Staff lift a water tank out of a robot by this folding handle, 8.5 kg when full. Everything is measured from the centre of the tank's round mouth, on the roof. Two plastic ears stand 64 mm to either side of it, 8 thick, with 4.5 mm holes 6 above the roof. The mouth is closed by a bung with a flange 114 across and 3 high. When folded, the handle must lie flat beside the bung under a lid that leaves 16 mm over the roof, and the roof ends 78 from the line through the ears. It gets wet daily. Each machine has two tanks, so 5,000 a year.

Bent wire gives handle and hinge in one piece. I use 4 mm stainless 304, which turns freely in the 4.5 mm holes. The legs stand 152 mm apart, outside the ears, and the ends turn inward through them and come out 2 mm beyond. To fit, the wire is sprung apart and snaps in.

The cross bar lies 62 mm from the hinge line. Folded, it therefore passes 3 mm outside the bung's flange and stays on the roof. The wire is highest at the hinge line, 8 mm up, and clears the lid. All bends have an 8 mm radius.

A hand spread over 85 mm of the bar leaves about 42 N × 43 mm / 6.3 mm³ = 285 MPa in its middle. Annealed 304 would yield at that, so the wire is bought hard-drawn, which also gives the spring for snapping in.

The model, in FreeCAD:

```python
"""Tank bail, drawn level. The origin is on the hinge line, 6 above the centre of the tank's mouth; x runs through the ears."""

import FreeCAD as App
import Part
from FreeCAD import Vector

BAIL_WIRE = 4
BAIL_BEND = 8
TANK_EAR_Y = 64
TANK_EAR_T = 8


def bail_path(tip, leg, high):
    """Corners of a bail's middle line; it swings about x."""
    return [(s * x, y) for s in (-1, 1) for x, y in ((leg, high), (leg, 0), (tip, 0))[::s]]


TANK_BAIL = bail_path(TANK_EAR_Y - TANK_EAR_T / 2 - 2, TANK_EAR_Y + TANK_EAR_T / 2 + BAIL_BEND, 62)
corners = [Vector(x, y, 0) for x, y in TANK_BAIL]

# Straight runs joined by a quarter bend at each square corner
edges = []
start = corners[0]
for before, corner, after in zip(corners, corners[1:], corners[2:]):
    back = (before - corner).normalize() * BAIL_BEND
    ahead = (after - corner).normalize() * BAIL_BEND
    middle = corner + (back + ahead) * (1 - 0.5 ** 0.5)
    edges.append(Part.LineSegment(start, corner + back).toShape())
    edges.append(Part.Arc(corner + back, middle, corner + ahead).toShape())
    start = corner + ahead
edges.append(Part.LineSegment(start, corners[-1]).toShape())
path = Part.Wire(edges)

profile = Part.Wire(Part.makeCircle(BAIL_WIRE / 2, corners[0], Vector(-1, 0, 0)))
wire = path.makePipeShell([profile], True, False)

result = wire
Part.show(result)
```
